Twelve covers a year are wanted to hide the drive gearbox at the front of a parade lion's chassis and keep fingers off it from above and ahead. Taking the drive axle and the floor as datum: a 50 mm square cross tube lies 245 mm ahead of the axle with its top at 200 mm; two 50 mm square posts stand 200 mm ahead, their inner faces 300 mm apart; the battery box's front wall is 50 mm behind the axle; and the gearbox reaches up to 198 mm. The chassis flexes a little as it rolls indoors, and a hand may lean on the cover with 100 N.

Two faces need closing, the front and the top, so one bend is enough. I laser-cut 2 mm S235 sheet and fold it to an L. The front flange stands on the cross tube and rises to 280 mm; the top runs back from there.

The sheet is welded to the posts and to the cross tube. At 300 mm, just the gap between the posts, it would have no play to go in, so I make it 298 mm wide; the welds fill the 1 mm on each side. At the back it stops 3 mm short of the battery box. Joined there too, it would tie box and posts together and take the chassis's flexing through its welds.

That leaves 222 mm of top free behind the posts, which hold it only by its two sides. So I count on the front flange alone: a hand's 100 N at the edge, 292 mm behind it, gives 29 N m, or 147 MPa where S235 yields at 235. Top and flange together let the edge down about 36 mm. The gearbox is 80 mm below, so nothing touches.

The model, in FreeCAD:

```python
"""Axle hood."""

import math

import FreeCAD as App
import Part
from FreeCAD import Vector

NOSE_WHEEL_Y = -245
LOW = 50
RAIL_X = 175
RAIL_Z = 175
RAIL_TOP = RAIL_Z + LOW / 2
HOOD_W, HOOD_Z, HOOD_T, HOOD_GAP = 2 * RAIL_X - LOW - 2, 280, 2, 3  # 1 of play at each post
TRAY_FROM = 50


def hood_sheet():
    """Covers the gearbox. It is held by the cross tube and the posts and ends short of the battery box, so the chassis can flex. x runs back from the drive axle, z up from the floor."""
    front = NOSE_WHEEL_Y - HOOD_T / 2
    back = TRAY_FROM - HOOD_GAP
    r_in, r_out = HOOD_T, 2 * HOOD_T  # the bend has one thickness of inside radius
    bend_x, bend_z = front + r_out, HOOD_Z - r_out

    def point(x, z):
        return Vector(x, -HOOD_W / 2, z)

    def on_bend(r):
        return point(bend_x - r * math.sqrt(0.5), bend_z + r * math.sqrt(0.5))

    outer_low = point(front, RAIL_TOP)
    outer_front = point(front, bend_z)
    outer_top = point(bend_x, HOOD_Z)
    outer_back = point(back, HOOD_Z)
    inner_back = point(back, HOOD_Z - HOOD_T)
    inner_top = point(bend_x, HOOD_Z - HOOD_T)
    inner_front = point(front + HOOD_T, bend_z)
    inner_low = point(front + HOOD_T, RAIL_TOP)

    profile = Part.Wire([
        Part.LineSegment(outer_low, outer_front).toShape(),
        Part.Arc(outer_front, on_bend(r_out), outer_top).toShape(),
        Part.LineSegment(outer_top, outer_back).toShape(),
        Part.LineSegment(outer_back, inner_back).toShape(),
        Part.LineSegment(inner_back, inner_top).toShape(),
        Part.Arc(inner_top, on_bend(r_in), inner_front).toShape(),
        Part.LineSegment(inner_front, inner_low).toShape(),
        Part.LineSegment(inner_low, outer_low).toShape(),
    ])
    return Part.Face(profile).extrude(Vector(0, HOOD_W, 0))


result = hood_sheet()
Part.show(result)
```
